A floor-standing manipulator needs a rib inside its plinth, under each side of the slewing ring. Measured from the rib's middle at floor level, the plinth walls stand 705 mm to each side and the deck's underside is 200 mm up. The ring's screw circle touches the rib's centre line, and up to 150 kN presses down there. Cross ribs 30 mm thick meet it 520 mm to each side. A plate 200 mm wide and 20 mm thick, with its top 80 mm up, ends against its middle. Two service openings in the next wall, 180 × 110 mm, are centred 130 mm to each side and 100 mm up. Two 36 mm hoses, and a fitter's arm, must pass on through the rib. Forty are needed a year.

The rib must carry the ring straight to the floor and still let hoses through. I cut it from 30 mm S355 plate, 1,410 mm long and 200 mm high, so it fills the space between walls, deck and floor and can be welded to the deck and both walls.

Two slots, 180 × 120 mm with round ends, line up with the wall's openings. They leave an 80 mm post in the middle, directly under the ring's load. At 150 kN the post sees 150,000 / (80 × 30) = 63 MPa, which S355 carries easily. The cross plate is wider than this post: only its middle 87 to 111 mm meets steel and is welded, and the rest ends at the slots.

All cut edges are broken by 0.5 mm, because hoses and hands touch them.

The model, in OpenSCAD:

```openscad
// Long rib, drawn lying flat: x runs along it, y is up and z goes through its thickness. The origin is in the middle of one face, 100 mm above the floor.

$fn = 192;
eps = 0.01;

EDGE_BREAK = 0.5;  // on the cut edges that a hand meets
DECK_T = 30;
DECK_TOP = 230;
WALL_AT = 725;
WALL_T = 20;
WALL_H = DECK_TOP - DECK_T;
INLET_AT = [130, 100];
RIB_T = 30;
RIB_WAY = [180, 120];

length = 2 * (WALL_AT - WALL_T);

// Block with its lowest and highest edges chamfered, standing on z = 0.
module block(size, c) {
    hull() {
        translate([0, 0, size.z / 2])
            cube([size.x, size.y, size.z - 2 * c], center = true);
        translate([0, 0, size.z / 2])
            cube([size.x - 2 * c, size.y - 2 * c, size.z], center = true);
    }
}

// Upright slot with rounded ends; size is its overall length and width.
module slot(size, h, r1, r2) {
    hull()
        for (side = [-1, 1])
            translate([side * (size.x - size.y) / 2, 0, 0])
                cylinder(h = h, r1 = r1, r2 = r2);
}

// Cutter for a slot through thickness t that widens at both faces.
module way(size, t, c) {
    r = size.y / 2;
    translate([0, 0, -eps])
        slot(size, t + 2 * eps, r, r);
    translate([0, 0, -eps])
        slot(size, c + 2 * eps, r + c + eps, r - eps);
    translate([0, 0, t - c - eps])
        slot(size, c + 2 * eps, r - eps, r + c + eps);
}

difference() {
    block([length, WALL_H, RIB_T], EDGE_BREAK);
    for (x = [-INLET_AT.x, INLET_AT.x])
        translate([x, 0, 0])
            way(RIB_WAY, RIB_T, EDGE_BREAK);
}
```
